At one end of a lunar rover a cross beam carries an instrument saddle on its outer face. This part sits on the inner face, backs up the saddle's screws and holds the instrument's lead clamp.

Datum: the beam's inner face and lower edge, at mid-length. x runs inward, y along the beam, z up.
- Beam: 10 mm thick and 10 mm high.
- Two M2.5 × 25 screws at y ±5, z 3.5 pass through this part and the beam, and must enter the saddle by 5 mm. A person leaning on the saddle pulls each with 500 N.
- Lead clamp: two M2 screws with nuts, vertical, at x 14.5, y ±17.5.
- Solar cells lie below, with their tops at z −26.
- Yearly need: two.

The screw length fixes the main dimension. Of 25 mm, 10 mm goes through the beam and 5 mm into the saddle, so the heads must seat 10 mm from the beam. The block is 18 mm deep to reach the lead clamp, and 5 mm counterbores, 8 mm deep, bring the heads to that seat. Under 500 N each head presses on about 9 mm², or 54 MPa, which 6061-T6 bears easily.

The upper part is 10 mm thick and 42 mm wide, so the clamp's 2.4 mm holes keep 2.3 mm of metal to the sides and to the inner edge. A 6 mm cheek runs down the beam side to z −22, which is 4 mm above the level of the cells' tops.

I mill it from a block, upside down first, then tumble and anodise it.

The model, in build123d:

```python
"""Head block, drawn in the rover's own coordinates: x runs outward, z up.

The brief's datum, the beam's inner face and lower edge, lies at x 242, z 68.
"""

from build123d import *

CLEAR = {1.6: 1.8, 2: 2.4, 2.5: 2.9, 3: 3.4, 4: 4.5}
SMALL_HEAD_BORE = 5
PORTAL_X = 242
HEAD_X, HEAD_Y, HEAD_TOP, HEAD_T, CHEEK_X, CHEEK_Z = 224, 21, 75, 10, 236, 46
HEAD_HOLES = [(227.5, -17.5), (227.5, 17.5)]
TIE_YS = (-5, 5)
TIE_Z = 71.5
TIE_SEAT = 232
DOWN = (Align.CENTER, Align.CENTER, Align.MAX)


def drilled(d, depth):
    Cylinder(d / 2, depth, align=DOWN, mode=Mode.SUBTRACT)


def facing(z_dir, *points):
    """Places for holes or screws whose mouths look along z_dir."""
    return [Plane(point, z_dir=z_dir).location for point in points]


with BuildPart() as block:
    with BuildSketch(Plane.XZ) as side:
        Polygon((HEAD_X, HEAD_TOP), (HEAD_X, HEAD_TOP - HEAD_T), (CHEEK_X, HEAD_TOP - HEAD_T), (CHEEK_X, CHEEK_Z), (PORTAL_X, CHEEK_Z), (PORTAL_X, HEAD_TOP), align=None)
    extrude(amount=HEAD_Y, both=True)
    with Locations(*[(x, y, HEAD_TOP) for x, y in HEAD_HOLES]):
        drilled(CLEAR[2], HEAD_T)
    with Locations(*facing((-1, 0, 0), *[(HEAD_X, y, TIE_Z) for y in TIE_YS])):
        drilled(SMALL_HEAD_BORE, TIE_SEAT - HEAD_X)
        drilled(CLEAR[2.5], PORTAL_X - HEAD_X)

result = block.part
```
